A pushrod links this lever to a model aircraft's elevator; the lever sits on a servo's output. Heights are in mm from the top of the servo's collar.

- Output spline: 20 teeth, 2.9 over the tips and 2.55 over the roots, from 0.1 to 2.7. No play allowed.
- A 1.4 mm screw with a 4 mm washer holds it down; the screw's head is 0.85 high.
- Pushrod of 0.7 mm wire at 11.4 radius, with shorter throws also on offer. It pulls with 1.84 N at stall.
- Travel is 90° each way. A round boss on the servo, 2.7 across and 0.3 high, stands 4.2 from the axis.
- A hatch closes at 5.3.
- Outdoor use, 200,000 a year.

I mould the horn in PA6, with a round hub and a single arm.

The socket is 0.03 mm smaller than the spline, so it pushes on by hand without play. A flared mouth starts it. The hub's 0.7 mm roof rests on the spline's end, which keeps the underside 0.2 mm above the collar. The hub is 5.4 mm across, enough for the 4 mm washer.

The arm leaves at the top of the hub. Its underside lies 2.2 mm above the boss, so it clears it whichever way the horn is set on the spline, and the screw's head still ends about 1 mm below the hatch.

The arm is 3.1 mm wide and 0.9 mm thick. At the hub's edge it bends under 1.84 × 8.7 = 16 N mm. Divided by a section modulus of 1.44 mm³, that is about 11 MPa before the edge rounds. Small fillets join arm and hub.

Three 0.8 mm holes at 11.4, 9.1 and 6.8 mm give a choice of throw.

The part in FreeCAD (millimetres):

```python
"""Horn. Here z = 0 is the hub's underside, 0.2 mm above the top of the servo's collar."""

import FreeCAD as App
import Part
from FreeCAD import Vector
from math import atan2, cos, degrees, radians, sin, sqrt, tan

WALL = 0.6
EDGE_R = 0.2
DRAFT = 1
JOINT_PLAY = 0.05
LEAD_IN = 0.3
SPLINE_TEETH, SPLINE_D, SPLINE_ROOT_D = 20, 2.9, 2.55
SPLINE_PUSH = 0.03  # the horn's socket is so much smaller, and goes on by hand without play
HUB_D = 5.4
HUB_H = 3.2
HUB_ROOF = 0.7
REACH, ARM_W, ARM_T = 13.1, 3.1, 0.9
LINK_HOLE_D, LINK_HOLES, OUTER_HOLE_R, LINK_HOLE_PITCH = 0.8, 3, 11.4, 2.3  # for the pushrod
HORN_CLEARANCE_D = 1.5


def polar(r, angle):
    return r * cos(radians(angle)), r * sin(radians(angle))


def serration(z, teeth, tip_d, root_d):
    """Straight teeth, for the horn's spline."""
    corners = [(root_d, -0.38), (tip_d, -0.12), (tip_d, 0.12), (root_d, 0.38)]
    points = [Vector(*polar(d / 2, (k + part) * 360 / teeth), z) for k in range(teeth) for d, part in corners]
    return Part.Face(Part.makePolygon(points + points[:1]))


def plan(z, inset):
    """Outline of the hub and arm, with rounded inner corners, drawn in by inset."""
    hub_r, arm_r, corner_r = HUB_D / 2 - inset, ARM_W / 2 - inset, WALL + inset
    end_x = REACH - ARM_W / 2
    # Centre of the rounding between hub and arm
    cy = ARM_W / 2 + WALL
    cx = sqrt((HUB_D / 2 + WALL) ** 2 - cy ** 2)
    angle = degrees(atan2(cy, cx))
    hx, hy = polar(hub_r, angle)
    dx, dy = polar(corner_r, (angle + 180 + 270) / 2)
    mx, my = cx + dx, cy + dy
    return Part.Wire([
        Part.LineSegment(Vector(cx, -arm_r, z), Vector(end_x, -arm_r, z)).toShape(),
        Part.Arc(Vector(end_x, -arm_r, z), Vector(end_x + arm_r, 0, z), Vector(end_x, arm_r, z)).toShape(),
        Part.LineSegment(Vector(end_x, arm_r, z), Vector(cx, arm_r, z)).toShape(),
        Part.Arc(Vector(cx, arm_r, z), Vector(mx, my, z), Vector(hx, hy, z)).toShape(),
        Part.Arc(Vector(hx, hy, z), Vector(-hub_r, 0, z), Vector(hx, -hy, z)).toShape(),
        Part.Arc(Vector(hx, -hy, z), Vector(mx, -my, z), Vector(cx, -arm_r, z)).toShape(),
    ])


arm = Part.makeLoft([plan(HUB_H - ARM_T, 0), plan(HUB_H, ARM_T * tan(radians(DRAFT)))], True, True)
arm = arm.makeFillet(EDGE_R, [e for e in arm.Edges if e.CenterOfMass.z > HUB_H - 0.001])

hub_h = HUB_H - ARM_T
hub = Part.makeCone(HUB_D / 2 - hub_h * tan(radians(DRAFT)), HUB_D / 2, hub_h)
hub = hub.makeFillet(EDGE_R, [e for e in hub.Edges if e.CenterOfMass.z < 0.001])
horn = arm.fuse(hub).removeSplitter()

# Splined socket
socket = serration(0, SPLINE_TEETH, SPLINE_D - SPLINE_PUSH, SPLINE_ROOT_D - SPLINE_PUSH)
horn = horn.cut(socket.extrude(Vector(0, 0, HUB_H - HUB_ROOF)))
horn = horn.cut(Part.makeCone(SPLINE_D / 2 + JOINT_PLAY, SPLINE_ROOT_D / 2 - JOINT_PLAY, LEAD_IN))
horn = horn.cut(Part.makeCylinder(HORN_CLEARANCE_D / 2, HUB_H))

# Holes for the pushrod
for k in range(LINK_HOLES):
    horn = horn.cut(Part.makeCylinder(LINK_HOLE_D / 2, HUB_H, Vector(OUTER_HOLE_R - k * LINK_HOLE_PITCH, 0, 0)))

result = horn.removeSplitter()
Part.show(result)
```
